- One of two facing pivots on which a centrifuge carrier hangs and swings through 90°.
- Datum: the face of the aluminium cheek that holds it. The cheek is 14.5 mm thick, with a 12 H7 hole chamfered 1 mm at the face.
- Behind the cheek: an M8 flange nut, 8 mm high, tightened to 25 N m. The pin must be held from the front with a 6 mm hexagon key.
- In front: the carrier's aluminium seat, 20 mm wide, bears from 2 to about 6 mm off the face. The seat's back wall is 7.8 mm off; the pin's end limits sideways play to 0.1 to 0.5 mm there.
- Load: 9.9 kN across the axis at top speed, renewed every run.
- Greased; meets water, detergent, ethanol and, together with its cheek, the autoclave at 121 °C.
- 3,200 a year.

The load acts about 4 mm in front of the cheek, so the pin bends as well as shears. Taking no help from the shoulder, the far end of the 11 mm neck, 4 mm behind the face, sees 9,900 x 8 / 131 = about 605 MPa. Stainless 17-4PH, age hardened to yield at about 1,070 MPa, carries that and resists the cleaning.

The 19.9 mm journal spreads the load on the softer seat, and its back is the shoulder that the nut draws onto the cheek. At 7.6 mm long it leaves 0.2 mm to the seat's back wall. The neck keeps bearing pressure away from the hole's mouth, and its R1.5 root fits inside the chamfer. Behind it, a 12.03 mm shank presses into the hole.

The pin is turned, its socket broached, then it is hardened. Journal and shank are ground in line afterwards. The socket and its pilot end 2.6 mm before the shoulder, so they don't weaken the neck.

The part in FreeCAD (millimetres):

```python
"""Trunnion pin. Built from its shoulder on the cheek; the thread points along +z."""

import math

import FreeCAD as App
import Part
from FreeCAD import Vector

JOURNAL_D, JOURNAL_L, JOURNAL_EDGE = 19.9, 7.6, 1.5
PIN_SHANK_D, PIN_SHANK_L = 12.03, 13  # pressed into the cheek
PIN_NECK_D, PIN_NECK_L, PIN_ROOT = 11, 4.5, 1.5  # keeps the bearing load off the hole's mouth
PIN_SOCKET_L, PIN_PILOT_L = 4, 5  # a hexagon key holds the pin against its nut
PIN_L = 22.8
M8 = 8
M8_RELIEF_D = 6.4
M8_RELIEF_W = 2.5
M8_LEAD = 0.9
RELIEF_ROOT = 1
THREAD_Z = PIN_SHANK_L + M8_RELIEF_W
EDGE = 0.5
SOCKET_AF = 6


def corner_arc(before, corner, after, radius):
    """Start, middle and end of the arc that rounds a corner of the profile."""
    a = (before - corner).normalize()
    b = (after - corner).normalize()
    half = a.getAngle(b) / 2
    setback = radius / math.tan(half)
    middle = corner + (a + b).normalize() * (radius / math.sin(half) - radius)
    return corner + a * setback, middle, corner + b * setback


journal, neck, shank, relief, tip = JOURNAL_D / 2, PIN_NECK_D / 2, PIN_SHANK_D / 2, M8_RELIEF_D / 2, M8 / 2
neck_end, relief_end = PIN_NECK_L - (shank - neck), THREAD_Z - (tip - relief)

# r, z and corner radius
profile = [
    (0, -JOURNAL_L, 0),
    (journal, -JOURNAL_L, JOURNAL_EDGE),
    (journal, 0, 0),
    (neck, 0, PIN_ROOT),
    (neck, neck_end, PIN_ROOT),
    (shank, PIN_NECK_L, 0),
    (shank, PIN_SHANK_L - EDGE, 0),
    (shank - EDGE, PIN_SHANK_L, 0),
    (relief, PIN_SHANK_L, RELIEF_ROOT),
    (relief, relief_end, RELIEF_ROOT),
    (tip, THREAD_Z, 0),
    (tip, PIN_L - M8_LEAD, 0),
    (tip - M8_LEAD, PIN_L, 0),
    (0, PIN_L, 0),
]
points = [Vector(r, 0, z) for r, z, radius in profile]
edges = []
last = points[0]
for i in range(1, len(points)):
    radius = profile[i][2]
    if radius:
        start, middle, end = corner_arc(points[i - 1], points[i], points[(i + 1) % len(points)], radius)
        edges.append(Part.LineSegment(last, start).toShape())
        edges.append(Part.Arc(start, middle, end).toShape())
        last = end
    else:
        edges.append(Part.LineSegment(last, points[i]).toShape())
        last = points[i]
edges.append(Part.LineSegment(last, points[0]).toShape())
pin = Part.Face(Part.Wire(edges)).revolve(Vector(0, 0, 0), Vector(0, 0, 1), 360)

socket_r = SOCKET_AF / 2 / math.cos(math.radians(30))
hexagon = [
    Vector(socket_r * math.cos(math.radians(60 * i)), socket_r * math.sin(math.radians(60 * i)), -JOURNAL_L)
    for i in range(6)
]
socket = Part.Face(Part.makePolygon(hexagon + hexagon[:1])).extrude(Vector(0, 0, PIN_SOCKET_L))
pin = pin.cut(socket)
pin = pin.cut(Part.makeCylinder(SOCKET_AF / 2, PIN_PILOT_L, Vector(0, 0, -JOURNAL_L)))

result = pin.removeSplitter()
Part.show(result)
```
